Two links side by side carry the push of a cam roller to the crank that closes a vacuum breaker. This is one of the pair.

- Pins: 10 mm at both ends, 132 mm apart. The link swings on them.
- Across the pins: what lies between the two links is 20.5 mm wide at either end, and each pin has 29.5 mm between its head and its clip.
- Load: an estimated 75 N m on a 52 mm arm gives 1,440 N of compression, shared by the pair.
- Room: at the end of the stroke a fixed pillar comes within 11 mm of the crank pin's axis. Along its length the link has 13 mm to each side of its centre line.
- Dry gas in a sealed housing, 10,000 operations.
- Yearly need: 2,400.

A flat strip with two holes is enough, since the load runs straight from pin to pin. It is laser cut from 4 mm C45, the holes are reamed to 10 mm, and it is zinc plated.

Being pushed, the link could buckle sideways. At 14 x 4 mm it would do so at π² x 206,000 x 74.7 / 132² = 8,700 N, which is 12 times its share of 720 N. In 2 mm sheet the same outline would buckle at 1,090 N, only 1.5 times the load. Two links of 4 mm also fill the pins, with 1 mm of play in all.

The eyes are 20 mm across, so they pass the pillar with 1 mm to spare and leave 5 mm of metal round each hole. Through the hole the load is 720 N / (10 x 4 mm²) = 18 N/mm². Radii of 8 mm lead from the eyes into the narrower middle.

The model, in CadQuery:

```python
"""Main link."""

import math
import cadquery as cq

PIN_D = 10
EYE_D = 20
LINK_T = 4
MAIN_LINK = 132
ARM_W = 14

long = MAIN_LINK

ends = [(0, 0), (long, 0)]

# where the straight sides of the arm run into the eyes
neck = math.sqrt((EYE_D / 2) ** 2 - (ARM_W / 2) ** 2)

result = (
    cq.Workplane("XY")
    .workplane(offset=-LINK_T / 2)
    .moveTo(neck, ARM_W / 2)
    .lineTo(long - neck, ARM_W / 2)
    .threePointArc((long + EYE_D / 2, 0), (long - neck, -ARM_W / 2))
    .lineTo(neck, -ARM_W / 2)
    .threePointArc((-EYE_D / 2, 0), (neck, ARM_W / 2))
    .close()
    .extrude(LINK_T)
    # inside corners rounded
    .edges("|Z")
    .fillet(8)
    .faces(">Z")
    .workplane(origin=(0, 0, 0))
    .pushPoints(ends)
    .hole(PIN_D)
)
```
